- One of two upright posts that carry the electronics and the head of an indoor robot.
- Datum: the post's foot, on a 2.5 mm steel chassis. A 3 mm steel plate that carries the head rests on top, 737.5 mm up. Both have a 5.5 mm hole on the post's axis.
- Front face: three shelves hang by 2 mm flanges, each with a 5.5 mm screw hole and a 3.2 mm locating hole. The locating holes are at 121.5, 309.5 and 601.5 mm.
- Foot: a 28 x 28 mm cast corner bracket braces the post from the front, with one M5 screw into the post 18 mm up and one into the chassis.
- Back face: a 2 mm board plate, with screw holes at 125.5 and 410.5 mm and a locating hole at 401.5 mm.
- Cables are tied along the post.
- Load: a guest leaning on the head puts 150 N down on the pair, up to 137 mm behind the posts' axes: 21 N m of bending.
- Shelves must come off singly, with hand tools. No welding.
- Quantity: 4,000 a year.

Many things bolt on at different heights, so I use a 20 x 20 mm slotted profile in 6063-T6. Nuts in its slots take M5 screws at any height, on all four faces, without a thread cut for each.

Slots alone would leave each shelf's height to the fitter. Four 3 mm holes are therefore drilled right through the post at the locating heights. A spring pin in each sets its shelf or plate before the screws are tightened, and carries it if a screw works loose.

The shelves and the board plate must slip over these pins. A 3 mm spring pin is 3.3 to 3.5 mm across where no hole squeezes it, so it doesn't pass a 3.2 mm locating hole. I therefore ask the designer of the shelves and the board plate to open their locating holes to 3.6 mm, which leaves 0.1 to 0.3 mm of play. The post's own holes are 3 mm, the size that grips the pin.

The post is sawn to 737.5 mm. Its 4.2 mm core is already the size to tap M5, so both ends are threaded 14 mm deep for one screw through the chassis and one through the top plate. Sawing, tapping and drilling in a jig are all it needs.

CAD program (build123d, mm):

```python
"""Mast post."""

import math
from build123d import *

SIDES = (1, -1)  # the robot's left and right
CHASSIS_Z = 32
STEEL_T = 2.5
SHEET_T = 2
DECK_Z = CHASSIS_Z + STEEL_T
POST, POST_X, POST_Y, POST_TOP = 20, 55, 95, 772
POST_SLOT = [(3.1, 10), (3.1, 8.2), (5.5, 8.2), (5.5, 6.6), (2.4, 3.5)]  # slot 6 of a 20 x 20 profile
POST_FRONT, POST_BACK = POST_Y - POST / 2, POST_Y + POST / 2
POST_CORE = 4.2
POST_TAP = 14
LOWER_Z = 180
MIDDLE_Z = 368
UPPER_Z = 660
DECK_PIN_DROP = 24
MAST_PIN = (3, 18)
PLATE_PIN_Z = 436


def facing(at, way, across=None):
    """The place at a point whose z axis points along way."""
    way = Vector(way).normalized()
    across = Vector(across or ((1, 0, 0) if abs(way.X) < 0.7 else (0, 1, 0)))
    return Plane(at, x_dir=across - way * across.dot(way), z_dir=way).location


def pin(place, d, z0, z1, draft=0.0):
    """A round boss or hole along a place's z axis: d across at z0, and wider toward z1 by its draft."""
    plane, length = Plane((0, 0, z0), x_dir=(1, 0, 0), z_dir=(0, 0, z1 - z0)), abs(z1 - z0)
    if not draft:
        return place * Solid.make_cylinder(d / 2, length, plane)
    return place * Solid.make_cone(d / 2, d / 2 + length * math.tan(math.radians(draft)), length, plane)


def from_front(x, y, z):
    return facing((x, y, z), (0, -1, 0))


def from_back(x, y, z):
    return facing((x, y, z), (0, 1, 0), (-1, 0, 0))


def mast_pins():
    """The spring pins that set the height of each deck and of the board plate."""
    decks = [from_back(s * POST_X, POST_FRONT - 2 * SHEET_T, z - DECK_PIN_DROP) for z in (LOWER_Z, MIDDLE_Z, UPPER_Z) for s in SIDES]
    return decks + [from_front(s * POST_X, POST_BACK + 2 * SHEET_T, PLATE_PIN_Z) for s in SIDES]


def post_outline():
    face = [(-9.5, 10), *((-x, y) for x, y in POST_SLOT), *POST_SLOT[::-1], (9.5, 10)]
    return [tuple(Vector(p).rotate(Axis.Z, -90 * k))[:2] for k in range(4) for p in face][::-1]


def post_pin_holes():
    return [from_front(0, -POST / 2, p.position.Z - DECK_Z) for p in mast_pins()[::2]]


length = POST_TOP - DECK_Z
with BuildPart() as post:
    with BuildSketch():
        Polygon(*post_outline(), align=None)
        Circle(POST_CORE / 2, mode=Mode.SUBTRACT)
    extrude(amount=length)
    add([pin(Pos(), 5, 0, POST_TAP), pin(Pos(), 5, length, length - POST_TAP)], mode=Mode.SUBTRACT)
    add([pin(p, MAST_PIN[0], 0, -POST) for p in post_pin_holes()], mode=Mode.SUBTRACT)

result = post.part
```
